An air piston needs a cushion on each face; with two pistons in a unit, that makes 4,000 a year. Each cushion stops 2 kg arriving at 500 mm/s while air pushes with another 113 N. The blow must stay under 1,000 N.

From the piston's face a hub stands out 2.2 mm: a 5.6 mm neck for the first 1.1, then a 6.3 mm bead. The hub must never strike. The piston is 11.5 mm across, its bore 11.96. There is 4 mm along the axis for the cushion. It lands on flat faces that are whole between 6.7 and 10.6 mm diameter. Air arrives inside the ring at one end of the stroke and outside it at the other, and has to get past a seated cushion.

Its free thickness sets the stroke, so it must repeat within 0.05 mm. Expect grease, oil mist and 0 to 60 °C. The fitter should need no glue.

The cushion must take 0.25 J plus the air's push within a few millimetres. A ring of 95 Shore A urethane, 10.7 by 6.5 and 3.5 thick, has about 57 mm² of face. At an assumed modulus of 60 MPa it gives 970 N/mm. The energy balance then comes to 0.84 mm of squeeze and 820 N. The ring stands 1.3 mm proud of the hub, so the hub doesn't strike. The modulus needs testing at both temperature limits.

At the back, a lip 1 mm thick with a 5.6 hole snaps behind the bead, so no glue is needed. A groove 1.2 wide and 0.5 deep crosses the striking face and lets air past a seated ring.

It is injection moulded with 0.5° of draft. The whole ring lies in one half of the tool, and the flat face of the other half forms its back. Any gap at the parting line therefore adds directly to its thickness: the halves must shut without flash, and the thickness must be checked against the 0.05 mm.

The part in CadQuery (millimetres):

```python
"""Shock pad. Origin: the face that lies on the piston."""

import math
import cadquery as cq

NECK_D = 5.6
PAD_ID, PAD_OD, PAD_T, PAD_DRAFT = 6.5, 10.7, 3.5, 0.5
PAD_LIP = 1
VENT_W, VENT_DEPTH = 1.2, 0.5  # groove across the striking face: air passes a seated pad

lean = PAD_T * math.tan(math.radians(PAD_DRAFT))
pad = (
    cq.Workplane("XZ")
    .polyline([
        (NECK_D / 2, 0), (PAD_OD / 2, 0), (PAD_OD / 2 - lean, PAD_T), (PAD_ID / 2 + lean, PAD_T),
        (PAD_ID / 2, PAD_LIP), (NECK_D / 2, PAD_LIP),
    ])
    .close()
    .revolve(360, (0, 0, 0), (0, 1, 0))
)
vent = (
    cq.Workplane("XZ")
    .center(0, PAD_T)
    .slot2D(VENT_W, 2 * VENT_DEPTH)
    .extrude(PAD_OD, both=True)
)

result = pad.cut(vent)
```
